The waste tank of a floor scrubber is kept under vacuum. Air must leave through its floor to a fan below, but water must not. This pipe leads the air down from under the tank's lid.

Heights are from the underside of the tank's floor.
- Tank: HDPE, 6 mm thick, with a 44 mm hole in the floor.
- Water stands up to 160 mm high, and higher when it sloshes.
- A float valve is pushed onto the pipe's upper end. Its socket is 14 mm deep, about 40 mm in bore and slightly tapered, and its housing rises 20 mm above the pipe's mouth.
- The lid's underside is at 236 mm. The valve comes off for cleaning, but must not work loose in use.
- From below, a foam ring of 40 mm bore and 66 mm outside diameter seals against the pipe's end when the tank is lowered.
- Vacuum up to 16 kPa; air passage at least 30 mm.

The plan is for 1,200 robots a year, one pipe each.

The joint in the floor must hold water for years, so the pipe is HDPE like the tank and can be welded to it. Injection moulding gives the taper and the flange in one shot.

The lid decides the height. At 208 mm the float valve's housing ends 236 - 208 - 20 = 8 mm under the lid, while its socket is 14 mm deep. With the lid shut the valve can't come off; with the lid open it lifts away. The mouth also stands 48 mm above the still water of a full tank; sloshing takes up part of that.

A flange, 70 mm across and 4 mm thick, lies under the tank's floor. It covers the 44 mm hole for the weld and gives the 66 mm foam ring a flat face.

Outside, the pipe narrows from 43.8 to 40 mm, so it passes the hole from below and wedges in the valve's socket. The bore narrows from 38 to about 33.5 mm, which lets the long core draw out and keeps the wall near 3 mm all the way.

CAD program (build123d, mm):

```python
"""Standpipe."""

import math
from functools import cache
from build123d import *

CUT = Mode.SUBTRACT
WALL = 3.5


def spot(axis, u, v, at):
    """A point of a sketch across an axis: across "x" it is drawn in (y, z), across "y" in (x, z), across "z" in (x, y)."""
    return Vector(*{"x": (at, u, v), "y": (u, at, v), "z": (u, v, at)}[axis])


def runs(corners, inset=0):
    """The straights (two points) and arcs (five points) of an outline of corners (u, v, radius), set in by inset."""
    points = [Vector(c[0], c[1]) for c in corners]
    turn = math.copysign(1, sum(a.cross(b).Z for a, b in zip(points, points[1:] + points[:1])))
    bends = []
    for k, corner in enumerate(corners):
        a, b = (points[k] - points[k - 1]).normalized(), (points[(k + 1) % len(points)] - points[k]).normalized()
        angle = math.atan2(a.cross(b).Z, a.dot(b))
        tip = points[k] + Vector(-a.Y - b.Y, a.X + b.X) * (turn * inset / (1 + a.dot(b)))
        r = corner[2] if len(corner) > 2 else 0
        if not r:
            bends.append([tip])
            continue
        r = max(r - inset * turn * math.copysign(1, angle), min(r, 2))
        start = tip - a * (r * math.tan(abs(angle) / 2))
        centre = start + Vector(-a.Y, a.X) * math.copysign(r, angle)
        bends.append([centre + (start - centre).rotate(Axis.Z, math.degrees(angle) * i / 4) for i in range(5)])
    found = []
    for k, bend in enumerate(bends):
        found += [bend] if len(bend) > 1 else []
        straight = [bend[-1], bends[(k + 1) % len(bends)][0]]
        found += [straight] if (straight[1] - straight[0]).length > 1e-6 else []
    return found


def outline(axis, at, corners, inset=0):
    place = lambda p: spot(axis, p.X, p.Y, at)
    return Wire([Edge.make_line(*map(place, run)) if len(run) == 2 else Edge.make_three_point_arc(*map(place, run[::2])) for run in runs(corners, inset)])


def pins(axis, span, d, points=((0, 0),), mode=Mode.ADD, draft=0):
    """Round pins of diameter d at span[0]; with draft they narrow toward span[1]."""
    length, way = abs(span[1] - span[0]), spot(axis, 0, 0, span[1] - span[0]).normalized()
    with Locations(*(Plane(spot(axis, u, v, span[0]), z_dir=way) for u, v in points)):
        if draft:
            Cone(d / 2, d / 2 - length * math.tan(math.radians(draft)), length, align=(Align.CENTER, Align.CENTER, Align.MIN), mode=mode)
        else:
            Cylinder(d / 2, length, align=(Align.CENTER, Align.CENTER, Align.MIN), mode=mode)


def turned(corners, mode=Mode.ADD):
    """Revolves a section of corners (radius, z, fillet) about z."""
    revolve(Face(outline("y", 0, corners)), Axis.Z, mode=mode)


STANDPIPE_H = 208  # so tall that the lid keeps the float cage on it


@cache
def standpipe(wall):
    with BuildPart() as body:
        if wall:
            pins("z", (-5, STANDPIPE_H + 1), 38, draft=0.6)
        else:
            turned(((0, -4), (35, -4), (34.9, 0), (21.9, 0), (20, STANDPIPE_H), (0, STANDPIPE_H)))
    return body.part


body = standpipe

with BuildPart() as cover:
    add(body(0))
    add(body(WALL), mode=CUT)

result = cover.part
```
